Two 12 V batteries, each 229 × 138 mm, 211 mm high and 17.7 kg, stand side by side in a tug's box with their centres 140 mm apart, and need a locating seat that stops them sliding at 0.55 g while a separate clamp holds them down. From the middle of the pair, the clamp's two weld nuts (16 mm over corners) stand on the floor 127 mm to front and rear, the box's side wall is 143 mm to one side with a 4 mm bend radius at the floor, and ballast plates start 146 mm to the other. Only the near battery can be lifted straight out, so the far one must then slide sideways into its place; 120 seats a year, welded to the box's floor.

Sliding force in a hard stop is 2 × 17.7 × 9.81 × 0.55 = 190 N, which a low rim of thin sheet holds easily. I use 2 mm S235, laser-cut and folded up on all four sides.

The batteries cover 229 × 278 mm. The inside is 231 × 280 mm, so they drop in with 1 mm of play all round. Outside, the tray is 235 × 284 mm. That leaves only 1 mm to the side wall and about 1.4 mm to the weld nuts, so 3 mm sheet would leave no gap at the wall.

The folds have a 2 mm inside radius, hence 4 mm outside, which follows the box's own bend and lets the tray lie flat on the floor beside it.

The rim is 25 mm high. It catches the batteries' lower edges. The floor inside is flat and undivided, so the far battery slides across into the near one's place. The corners are lapped and need no weld of their own.

CAD program (CadQuery, mm):

```python
"""Battery tray."""

import cadquery as cq

BATTERY = (229, 138, 211)
BATTERY_Y = (3, 143)
TRAY_T, TRAY_H, TRAY_PLAY = 2, 25, 1
ON_BASE = (True, True, False)


def channel(width, height, t, r, plane="XY"):
    """A folded U, its back on the sketch's x axis; r is the inside radius."""
    a, b = width / 2, width / 2 - t
    return (
        cq.Workplane(plane)
        .moveTo(-a, height)
        .lineTo(-a, r + t)
        .tangentArcPoint((-b + r, 0), relative=False)
        .lineTo(b - r, 0)
        .tangentArcPoint((a, r + t), relative=False)
        .lineTo(a, height)
        .lineTo(b, height)
        .lineTo(b, r + t)
        .tangentArcPoint((b - r, t), relative=False)
        .lineTo(-b + r, t)
        .tangentArcPoint((-b, r + t), relative=False)
        .lineTo(-b, height)
        .close()
    )


def pan(length, width, height, t):
    """A sheet with all four edges folded up and lapped corners, its back on z = 0."""
    along = channel(width, height, t, t, "YZ").extrude(length / 2 - 2 * t, both=True)
    across = channel(length, height, t, t, "XZ").extrude(width / 2 - 2 * t, both=True)
    walls = cq.Workplane("XY", origin=(0, 0, 2 * t))
    sides = walls.rarray(1, width - t, 1, 2).box(length, t, height - 2 * t, centered=ON_BASE)
    ends = walls.rarray(length - t, 1, 2, 1).box(t, width - 2 * t - 0.4, height - 2 * t, centered=ON_BASE)
    return along.union(across).union(sides).union(ends)


room = 2 * (TRAY_PLAY + TRAY_T)

result = pan(BATTERY[0] + room, BATTERY[1] + BATTERY_Y[1] - BATTERY_Y[0] + room, TRAY_H, TRAY_T)
```
